- Front cover of a robot's column; it holds an advertising display.
- Datum: the robot's axis at floor level; the front is −y; mm.
- Below: a cover of outside radius 254, ending at z 489.
- Behind: a cover meeting this one at y −183, where it is 274 wide, flaring below z 549 to 304 at z 489, as the cover below does. Its 3.5 tapping screws come from behind at x ±122, z 520, 648, 837 and 940, in wells whose floors, 2.5 thick, meet this cover's bosses at y −204.
- Above: the head's opening takes a neck 198 wide, its front at y −226, up to z 988.
- Display: 0.9 kg, picture 184 × 351 centred at z 761. Six ears for 3.5 tapping screws at x ±113, z 611, 761 and 911, resting at y −200.5. A 207 × 374 sheet frames the picture from outside.
- Frame posts inside reach y −188 within x ±83.
- Chairs knock it. 2,000 a year.

A flat display has to sit in a round column. The cover is moulded in ABS with 3 mm walls, and follows the 254 mm radius above and below the display. Between, a scoop sinks to a flat floor at y −213, 41 mm behind the crown; its upper wall is only 2.5 mm thick. The floor is a little larger than the framing sheet, and its window of 188 × 355 leaves 2 mm round the picture.

Six bosses on the scoop's sides, about 12 mm long, hold the display's ears 9.5 mm behind the floor's back face. Eight more reach back to y −204 for the rear cover's screws, so none shows from the front. All are 7 mm across with 2.8 mm pilots.

The mould opens along y, so the sides lean 1 degree, the neck's half a degree, and every boss points backward. Inside corners between walls are rounded 1.5 mm against cracking when knocked. The window's four corners are rounded 3 mm, because a knock can start a crack at a sharp one; they still clear the display's corners by 1.6 mm. The gate is at the lower edge, where the cover below hides its mark.

The part in FreeCAD (millimetres):

```python
"""Column front."""

import FreeCAD as App
import Part
from FreeCAD import Vector
from math import cos, hypot, radians, sin, tan

R = 254  # outside radius of this cover and of the one below
WALL, DRAFT, SEAM = 3, 1, 0.4
COVE = WALL / 2
BOSS_D = 7
PILOT_D = 2.8
BAND_TOP = 375
SHOULDER_EDGE = 409
SHOULDER_SLOPE = 33.4
FLARE_R = 120
EDGE_R = 14
SHOULDER_SEAM = 489
COLUMN_HALF = 140
COLUMN_TOP = 984
COLUMN_CORNER = 44
COLUMN_RIM = 183
NECK_HALF, NECK_FRONT, NECK_TOP = 100, 226, 988
DISPLAY_Y, DISPLAY_Z, DISPLAY_BEZEL, DISPLAY_LIT = -213, 761, (207, 374, 10), (184, 351)
SCOOP_LOW, SCOOP_HIGH, SCOOP_HALF, SCOOP_CORNER, SCOOP_EDGE = 518, 968, 160, 62, 4
DISPLAY_EARS = [(x, z) for x in (-113, 113) for z in (-150, 0, 150)]
COLUMN_JOINT = 204
COLUMN_SCREW_X = 122
COLUMN_SCREW_ZS = (520, 648, 837, 940)
SCREEN_STAND = 9.5
WINDOW_R = 3  # the display window's corners, against cracks when knocked
FAR = 1400


def front(distance, corners):
    """A closed wire on an upright plane, so far ahead of the robot's axis; corners: (x, z, radius)."""
    points = [Vector(x, -distance, z) for x, z, _ in corners]
    bends = []
    for i, p in enumerate(points):
        r = corners[i][2]
        u = (points[i - 1] - p).normalize()
        v = (points[(i + 1) % len(points)] - p).normalize()
        half = u.getAngle(v) / 2
        reach = r / tan(half)
        middle = p + (u + v).normalize() * (r / sin(half) - r)
        bends.append((p + u * reach, middle, p + v * reach))
    edges = []
    for i, (start, middle, end) in enumerate(bends):
        if corners[i][2]:
            edges.append(Part.Arc(start, middle, end).toShape())
        edges.append(Part.LineSegment(end, bends[(i + 1) % len(bends)][0]).toShape())
    return Part.Wire(edges)


def rectangle(distance, z, width, height, corner=0):
    """An upright rectangle around the middle of the column, with rounded corners."""
    x, h = width / 2, height / 2
    return front(distance, [(x, z - h, corner), (x, z + h, corner), (-x, z + h, corner), (-x, z - h, corner)])


def midpoint(e):
    return e.valueAt((e.FirstParameter + e.LastParameter) / 2)


def meeting_edges(shape, a, b):
    """The edges of a shape that run where the skins of a and b meet."""
    skins = a.Shells[0], b.Shells[0]
    return [e for e in shape.Edges if all(Part.Vertex(midpoint(e)).distToShape(skin)[0] < 0.01 for skin in skins)]


def peg(tip, d, length, draft=DRAFT):
    """A drafted pin of diameter d at the tip, growing forward."""
    return Part.makeCone(d / 2, d / 2 + length * tan(radians(draft)), length, tip, Vector(0, -1, 0))


def drum(r):
    # the seam is at the back, clear of the column
    return Part.makeCylinder(r, FAR).rotated(Vector(0, 0, 0), Vector(0, 0, 1), 90)


def boss(tip, length, inside):
    """A cored screw boss from its tip to the wall that it stands on."""
    return peg(tip, BOSS_D, length, 0.6).cut(peg(tip, PILOT_D, length, -0.5)).common(inside)


def dent(floor, mouth, w):
    """A funnel that is sunk into a shell, with the edge of its floor rounded; w: how far in from the outer skin.

    Floor and mouth are rounded rectangles, each (distance, z, width, height, corner).
    """
    funnel = Part.makeLoft([rectangle(*floor), rectangle(*mouth)], True, True)
    return funnel.makeFillet(COVE + w, [e for e in funnel.Edges if abs(e.CenterOfMass.y + floor[0]) < 0.01])


def slope(x):
    """The height of the shoulder, which is the cover below, so far from the middle."""
    return SHOULDER_EDGE + (R - x) * tan(radians(SHOULDER_SLOPE))


def tower_outline(distance, w):
    """This column, seen from the front, flaring into the cover below; w: how far in from the full outline."""
    drop = w / cos(radians(SHOULDER_SLOPE))
    foot, half = R + 20 - w, COLUMN_HALF - w
    right = [
        (foot, BAND_TOP - 60 + w, 0),
        (foot, slope(foot) - drop, 0),
        (half, slope(half) - drop, FLARE_R + w),
        (half, COLUMN_TOP - w, COLUMN_CORNER - w),
    ]
    return front(distance, right + [(-x, z, r) for x, z, r in right[::-1]])


def tower_body(w):
    length = R + 10
    body = Part.makeLoft([tower_outline(0, w), tower_outline(length, w + length * tan(radians(DRAFT)))], True, True)
    body = body.common(drum(R - w))
    rim = []
    for e in body.Edges:
        p = midpoint(e)
        if abs(hypot(p.x, p.y) - R + w) < 0.01 and p.z > SHOULDER_EDGE - 20 and p.y < -1:
            rim.append(e)
    return body.makeFillet(EDGE_R - w, rim)


def neck(w, start, length, taper):
    width, height = 2 * (NECK_HALF - w), 60
    shrink = 2 * length * tan(radians(taper))
    near = rectangle(start, COLUMN_TOP, width, height)
    far = rectangle(start + length, COLUMN_TOP, width - shrink, height - shrink)
    body = Part.makeLoft([near, far], True, True)
    uprights = [e for e in body.Edges if abs(e.CenterOfMass.y + start + length) < 0.01 and abs(e.CenterOfMass.x) > 1]
    return body.makeFillet(15 - w, uprights)


def column_body(w):
    width, height, corner = DISPLAY_BEZEL
    floor = (-DISPLAY_Y - w, DISPLAY_Z, width + 10 + w, height + 8 + w, corner + 5)
    mouth = (R + 2 - w, (SCOOP_LOW + SCOOP_HIGH) / 2, 2 * SCOOP_HALF + w, SCOOP_HIGH - SCOOP_LOW + w, SCOOP_CORNER)
    tower = tower_body(w)
    top = neck(w, 100, NECK_FRONT - 100 - w, DRAFT / 2)
    body = tower.fuse(top)
    body = body.makeFillet(COVE + w, [e for e in meeting_edges(body, tower, top) if midpoint(e).y < -101])
    scoop = dent(floor, mouth, w)
    scooped = body.cut(scoop)
    return scooped.makeFillet(max(SCOOP_EDGE - w, COVE), meeting_edges(scooped, body, scoop))


part = column_body(0).cut(column_body(WALL))
low, high = SHOULDER_SEAM + SEAM, NECK_TOP - SEAM
part = part.common(Part.makeBox(2 * FAR, FAR - COLUMN_RIM, high - low, Vector(-FAR, -FAR, low)))
window = rectangle(1 - DISPLAY_Y, DISPLAY_Z, DISPLAY_LIT[0] + 4, DISPLAY_LIT[1] + 4, WINDOW_R)
part = part.cut(Part.Face(window).extrude(Vector(0, 6, 0)))
inside = column_body(WALL / 2)
bosses = [boss(Vector(s * COLUMN_SCREW_X, -COLUMN_JOINT, z), 40, inside) for s in (-1, 1) for z in COLUMN_SCREW_ZS]
bosses += [boss(Vector(x, DISPLAY_Y + WALL + SCREEN_STAND, DISPLAY_Z + z), 20, inside) for x, z in DISPLAY_EARS]

result = part.multiFuse(bosses).removeSplitter()
Part.show(result)
```
